When power fails, this pin must rise and block a rotating steel star on a motor shaft. Take z = 0 at the pin's lower end when it is down (released).

It slides in a hardened bush of 7 mm bore, from z = −0.5 to 7.5. The star is 2 mm thick and turns between z = 8 and 10; the tips of its four arms pass 1.8 mm from the pin's axis. A 2.5 mm solenoid rod pushes the pin down at z = 15, and above that the pin may enter a 4 mm hole. Travel is 2.5 mm.

The lifting spring is 3.6 mm in diameter and stands at z = −0.5. It needs 6.5 mm of length with the pin down, where it gives 1.8 N.

A caught arm pushes sideways with up to 115 N. 36,000 a year.

Down, the pin must let the arms pass; up, it must block them. Two diameters do that. The body is 6.94 mm, with 0.06 mm of play in the bush, and 7.5 mm long, so it rests 0.5 mm below the star. Raised 2.5 mm, its top is level with the star's upper face and it blocks the full thickness. I leave that top edge sharp, since a chamfer would take away contact height. Five millimetres of body stay guided in the bush.

Above it a 2.5 mm stem reaches z = 15 for the solenoid. With a radius of 1.25 mm it clears the passing tips by 0.55 mm.

The spring sits in a pocket 4.5 mm wide and 6 mm deep. The hollow section there has 22 mm², so 115 N gives about 5 MPa of shear. Wear and impact matter more, so it is 42CrMo4, turned, hardened and ground.

The model, in build123d:

```python
"""Brake pin. Its body rises between the arms of the star; pushed down, only the thin stem stands beside them."""

from math import dist
from types import SimpleNamespace
from build123d import *

class Sizes(SimpleNamespace):
    """A group of named sizes."""
    __hash__ = object.__hash__


EDGE = 0.3
CAST_FILLET = 1.5
PIN = Sizes(d=7, body=7.5, stem=2.5, length=15, bore=4.5, deep=6, stroke=2.5, under=0.5, play=0.06, floor=0.5, bush=10, boss=14)


def contour(*corners):
    """Corners (r, z) of a turned outline; a third number chamfers that corner, ("R", radius) before a corner leads to it on an arc."""
    points, rounds = [c for c in corners if c[0] != "R"], {b: a[1] for a, b in zip(corners, corners[1:]) if a[0] == "R"}
    out = []
    for before, here, after in zip(points[-1:] + points, points, points[1:] + points[:1]):
        if len(here) == 2:
            out.append((*here, rounds.get(here, 0)))
            continue
        for other in (before, after):
            share = here[2] / dist(here[:2], other[:2])
            out.append((here[0] + (other[0] - here[0]) * share, here[1] + (other[1] - here[1]) * share, 0))
    return out


def half_section(outline, rounded=(), radius=CAST_FILLET):
    """The sketch of an outline in the XZ plane, to be revolved about Z; the corners listed in rounded get a fillet."""
    with BuildSketch(Plane.XZ) as sketch:
        with BuildLine():
            for a, b in zip(outline[-1:] + outline, outline):
                RadiusArc(a[:2], b[:2], b[2]) if b[2] else Line(a[:2], b[:2])
        make_face()
        if rounded:
            fillet([v for v in sketch.vertices() if any(dist((v.X, v.Y), p) < 0.01 for p in rounded)], radius)
    return sketch.sketch


def brake_pin_outline(grind=0):
    """The edge that catches the star is left sharp."""
    r = (PIN.d - PIN.play) / 2 + grind
    return contour((PIN.bore / 2, 0), (r, 0, EDGE), (r, PIN.body), (PIN.stem / 2, PIN.body), (PIN.stem / 2, PIN.length, EDGE), (0, PIN.length), (0, PIN.deep), (PIN.bore / 2, PIN.deep))


with BuildPart() as pin:
    revolve(half_section(brake_pin_outline()), Axis.Z)

result = pin.part
```
